An electrical box 426 mm wide hangs between two cabinet posts, held by one support above it and one below; the same part should do both jobs. There are two boxes in a cabinet and 200 cabinets a year, so 800 supports. Take the box's centreline and the posts' rear face as datums. The posts' facing edges are 220.5 mm to the left and 224 mm to the right, and both posts are 3 mm steel, not yet painted. The box has M6 threads in its top and bottom, 150 mm either side of the centreline and 79 mm behind the posts. The heavier box weighs about 40 kg with its gear. It slides in from the front, so nothing may stand up in its way.

A plain angle does this: one leg is the shelf, the other is welded to the backs of the posts. I make it from 3 mm S235, laser-cut and folded, 512 mm long, so that it laps each post by more than 30 mm.

The shelf is 115 mm deep, which puts 36 mm of sheet behind the screws. Two 6.6 mm holes, 300 mm apart, take the M6 screws. The 35 mm leg folds away from the box, leaving the shelf smooth for it to slide on. Turned over, the same angle fits above.

If the lower one carries all 400 N over the 445 mm between posts, the moment is 400 × 445 / 8 = 22 Nm. The section modulus is about 1050 mm³, so the stress is 21 MPa. It is powder coated after welding.

The part in CadQuery (millimetres):

```python
"""Bearer."""

import cadquery as cq

SKIN = 1.5
POST_T = 3
PROUD = 40
CLEAR_M6 = 6.6
GASKET_GAP = 5.4
BOX_FRONT = SKIN + GASKET_GAP - PROUD

# an angle above and below each box
bearer = (
    cq.Workplane("YZ")
    .polyline(
        [(0, 0), (115, 0), (115, -POST_T), (POST_T, -POST_T), (POST_T, -35), (0, -35)]
    )
    .close()
    .extrude(256, both=True)
)
# the inside radius of the fold is one thickness
bearer = bearer.edges(cq.selectors.NearestToPointSelector((0, POST_T, -POST_T))).fillet(POST_T)
bearer = bearer.edges("<Y and >Z").fillet(2 * POST_T)
bearer = (
    bearer.faces(">Z")
    .workplane(origin=(0, BOX_FRONT + 115 - POST_T, 0))
    .pushPoints([(-150, 0), (150, 0)])
    .hole(CLEAR_M6)
)

result = bearer
```
